Design the head's main body for a posable robot figure; 200 a year, used indoors. Datum: the head's turning axis at its underside; y back, z up, mm.
- A 9 mm ring is drawn against the underside by an M2 screw on the axis. A 2.4 mm peg, 6.1 behind the axis and 1.2 high, must stop the turn at 45° each way.
- Circuit board: x 0.25 to 1.25, y −11.3 to 14.8, z 3.6 to 17.6, but only to z 9 ahead of y −6. Its parts reach from x −1.9 to 3.5. It comes out backward.
- 3 mm lamp facing forward, flange at y −11.5, z 5.8.
- Lid at y 15, opened often: M2 screws at x ±7.1, z 10.6.
- Side plates, inner faces at x ±7 with pads in to ±6.1, on M2 fixings at (y −10.3, z 19.3), behind 5 mm spacers, and (10, 2).
- M2.5 spacers with 4 mm studs: upright at (0, −3, 22), and at (0, −15.6, 11.6), leaning 20° forward.
- On each cheek, an upright M2 spacer, 4 across flats, at x ±6.6, y −12.2, z 6.3 to 11.3, held by a screw from above; below it a 2 mm thread-forming screw, from the front, at (±6.8, −12, 4.4).

The board sets the layout. I hollow a 12 mm wide box from behind, from x −2.2 to 4.6, and leave grooves above and below that hold the board's edges by 0.4 mm. It slides in and needs no screws. The roof over the groove is 1.1 mm thick.

The lid's screws are undone for every new cell, so they run in heat-set brass inserts in two ears; the neck's screw gets one too. The peg runs in an arc groove 3.0 mm wide and 1.5 deep. Its ends come within 0.4 mm of the box's sides, so I widen the foot of the box to 13.6 mm there.

The crest is 4 mm wide, so that its 5 mm spacers reach the side plates at x ±7, and a boss on each side meets the plate's rear fixing. Each cheek also has a small lug and ledge for an upright spacer. A closed box with slots, grooves and slanted bosses suits laser-sintered PA12 at 200 a year.

CAD program (build123d, mm):

```python
"""Skull."""

import math
from build123d import *

CLEAR = 2.3
PILOT = 1.7
INSERT_D = 3
INSERT_HOLE = 4
MOUNT_PILOT = 2.1
MOUNT_STUD, HEAD_MOUNT_STUD = 5, 4  # on the head, lamp and board leave room for a shorter stud only
SPACER_H = 5
PLAY = 0.2
PRINT_PLAY = 0.3
EDGE = 0.6  # facet on the nylon pieces
PEG_D, PEG_H, NECK_PEG = 2.4, 1.2, 6.1  # the stop of the head's turn
SKULL_HALF = 6
SKULL_BACK = 15
SKULL_TOP = 19
FACE_Y = -13.7
EYE_Y = -11.5
EYE_Z = 5.8
BOARD_X, BOARD_T, BOARD_FRONT, BOARD_BACK, BOARD_LOW, BOARD_HIGH = 0.25, 1, -11.3, 14.8, 3.6, 17.6
BOARD_STEP = (-6, 9)
LID_SCREW = (7.1, 10.6)
LID_EAR_R = 2.8
CREST_HALF, CREST_ROD, CREST_MOUNT, BROW_MOUNT, BROW_TILT = 2, (-10.3, 19.3), (0, -3, 22), (0, -15.6, 11.6), 20
CHIN_Y, CHIN_R, CHIN_TOP = -9.4, 4.2, 3
TEMPLE_SCREW = (10, 2)
CHEEK_POST, CHEEK_LUG, CHEEK_SCREW = (6.6, -12.2, 6.3), 2, (6.8, -12, 4.4)
HEAD_RANGE = (-45, 45)
X, Y, Z = Vector(1, 0, 0), Vector(0, 1, 0), Vector(0, 0, 1)
SIDES, CUT = (1, -1), Mode.SUBTRACT
UP = (Align.CENTER, Align.CENTER, Align.MIN)
FLAT = {"x": Plane.YZ, "y": Plane.XZ, "z": Plane.XY}


def polar(radius, angle, centre=(0, 0)):
    return centre[0] + radius * math.cos(math.radians(angle)), centre[1] + radius * math.sin(math.radians(angle))


def wide(half, centre=0):
    return centre - half, centre + half


def sided(point, side):
    x, y, z = point
    return Vector(side * x, y, z)


def prism(axis, span, sketch, edge=0, mode=Mode.ADD):
    """The sketch, extruded over span along the axis, with both rims chamfered by edge."""
    low, high = sorted(span)
    start = FLAT[axis].offset(-high if axis == "y" else low)
    solid = extrude(start * sketch, amount=high - low, dir=start.z_dir, mode=Mode.PRIVATE).solid()
    if edge:
        ends = solid.faces().filter_by(start).sort_by(Axis(start.origin, start.z_dir))
        solid = solid.chamfer(edge, None, [*ends[0].edges(), *ends[-1].edges()])
    add(solid, mode=mode)


def plate(axis, span, *corners, edge=0, mode=Mode.ADD):
    with BuildSketch() as outline:
        Polygon(*corners, align=None)
    prism(axis, span, outline.sketch, edge, mode)


def block(xs, ys, zs, edge=0, mode=Mode.ADD):
    with Locations((sum(xs) / 2, sum(ys) / 2, sum(zs) / 2)):
        box = Box(*(abs(b - a) for a, b in (xs, ys, zs)), mode=Mode.PRIVATE).solid()
    add(box.chamfer(edge, None, box.edges()) if edge else box, mode=mode)


def disc(axis, span, centre, radius, edge=0, mode=Mode.ADD):
    with BuildSketch() as outline, Locations(tuple(centre)):
        Circle(radius)
    prism(axis, span, outline.sketch, edge, mode)


def bar(axis, span, start, end, radius, edge=0, mode=Mode.ADD):
    """A link with round ends."""
    with BuildSketch() as outline:
        SlotArc(Edge.make_line(tuple(start), tuple(end)), 2 * radius)
    prism(axis, span, outline.sketch, edge, mode)


def facing(at, way, across=None):
    way = Vector(way).normalized()
    across = Vector(across) if across else X if abs(way.X) < 0.7 else Y
    return Plane(Vector(at), across - way * across.dot(way), way)


def boss(at, way, diameter, length, mode=Mode.ADD):
    with Locations(facing(at, way)):
        Cylinder(diameter / 2, length, align=UP, mode=mode)


def hole(at, way, diameter, length):
    boss(at, way, diameter, length, CUT)


def hexagon(at, way, flats, length, across=None, mode=Mode.ADD):
    """Its corners point along across."""
    with BuildSketch() as outline:
        RegularPolygon(flats / 2, 6, major_radius=False)
    add(extrude(facing(at, way, across) * outline.sketch, amount=length, dir=way, mode=Mode.PRIVATE), mode=mode)


def mount_hole(at, way, stud=MOUNT_STUD):
    """The pilot for the stud of an M2.5 spacer that points along way."""
    hole(at, -Vector(way), MOUNT_PILOT, stud + 0.6)


def arc_bar(radius, first, last, width, span, mode=Mode.ADD):
    with BuildSketch() as outline:
        with BuildLine(mode=Mode.PRIVATE) as path:
            CenterArc((0, 0), radius, first, last - first)
        SlotArc(path.line.edge(), width)
    prism("z", span, outline.sketch, mode=mode)


def stop_groove(radius, width, first, last, height):
    """An arc in the face at that height, in which a peg of that width runs from first to last."""
    spare = math.degrees(PRINT_PLAY / radius)
    arc_bar(radius, first + spare, last - spare, width + 2 * PRINT_PLAY, (height, height + PEG_H + PRINT_PLAY), CUT)


BROW_WAY = Vector(0, *polar(1, 90 + BROW_TILT))


def board_outline(spare=0):
    step_y, step_z = BOARD_STEP
    return ((BOARD_FRONT - spare, BOARD_LOW - spare), (BOARD_BACK + spare, BOARD_LOW - spare), (BOARD_BACK + spare, BOARD_HIGH + spare),
            (step_y - spare, BOARD_HIGH + spare), (step_y - spare, step_z + spare), (BOARD_FRONT - spare, step_z + spare))


with BuildPart() as skull:
    plate("x", wide(SKULL_HALF), (-9, 0), (-9, 12), (-7.4, 14.5), (-7.4, SKULL_TOP), (SKULL_BACK, SKULL_TOP), (SKULL_BACK, 0), edge=0.4)
    plate("x", wide(4), (-8, 0), (-8.6, -2), (-11.8, -2.8), (FACE_Y, 0.6), (FACE_Y, 10.5), (-8, 13.5), edge=EDGE)  # face
    with BuildSketch() as corners:  # the chin is round
        with Locations((0, CHIN_Y - CHIN_R)):
            Rectangle(3 * CHIN_R, 2 * CHIN_R)
        with Locations((0, CHIN_Y)):
            Circle(CHIN_R, mode=CUT)
    prism("z", wide(CHIN_TOP), corners.sketch, mode=CUT)
    plate("x", wide(CREST_HALF), (-12.9, 9), (-12.9, 21), (-11.2, 22.8), (-7.4, 22.8), (-6.2, 18), (-8, 12))
    plate("x", wide(2.9), (-6.6, 18), (-6.2, CREST_MOUNT[2]), (0.2, CREST_MOUNT[2]), (8, 18), edge=0.4)
    hexagon(BROW_MOUNT, -BROW_WAY, 5.2, HEAD_MOUNT_STUD)
    block(wide(SKULL_HALF + 0.8), (1, 7.6), (0, 2.8), 0.3)  # backs the ends of the stop groove
    for s in SIDES:
        x, y, z = sided(CHEEK_POST, s)
        bar("z", (z + SPACER_H, z + SPACER_H + CHEEK_LUG), (x, y), (s * 4, -9), 2.2)
        plate("x", (s * 3.4, s * 8.8), (CHEEK_SCREW[1], 1.4), (CHEEK_SCREW[1], z - PLAY), (-5, z - PLAY), (-3, 3), (-9.5, 0), edge=0.4)
        boss((s * 5, *TEMPLE_SCREW), s * X, 3.9, CREST_HALF + SPACER_H - 5)
        boss((s * LID_SCREW[0], SKULL_BACK, LID_SCREW[1]), -Y, 2 * LID_EAR_R, INSERT_HOLE + 1.4)
    for s in SIDES:
        hole(sided(CHEEK_POST, s) + Z * SPACER_H, Z, CLEAR, CHEEK_LUG)
        hole(sided(CHEEK_SCREW, s), Y, PILOT, 5.6)
        hole((s * (CREST_HALF + SPACER_H), *TEMPLE_SCREW), -s * X, PILOT, 5)
    plate("x", (BOARD_X - PRINT_PLAY, BOARD_X + BOARD_T + PRINT_PLAY), *board_outline(PRINT_PLAY), mode=CUT)  # the board slides in from behind
    block((-2.2, 4.6), (BOARD_STEP[0] - PRINT_PLAY, SKULL_BACK), (BOARD_LOW + 0.4, BOARD_HIGH - 0.4), mode=CUT)
    block(wide(2.2), (EYE_Y - 1.3, 0), wide(2.2, EYE_Z), mode=CUT)
    hole((0, EYE_Y, EYE_Z), -Y, 3.5, 8)
    hole((0, 0, 0), Z, INSERT_D, INSERT_HOLE + 0.2)  # through into the board's room
    stop_groove(NECK_PEG, PEG_D, 90 - HEAD_RANGE[1], 90 - HEAD_RANGE[0], 0)
    disc("x", wide(CREST_HALF), CREST_ROD, CLEAR / 2, mode=CUT)
    hole(CREST_MOUNT, -Z, MOUNT_PILOT, CREST_MOUNT[2] - BOARD_HIGH + 1)  # through into the board's room
    mount_hole(BROW_MOUNT, BROW_WAY, HEAD_MOUNT_STUD)
    for s in SIDES:
        hole((s * LID_SCREW[0], SKULL_BACK, LID_SCREW[1]), -Y, INSERT_D, INSERT_HOLE + 0.2)

result = skull.part
```
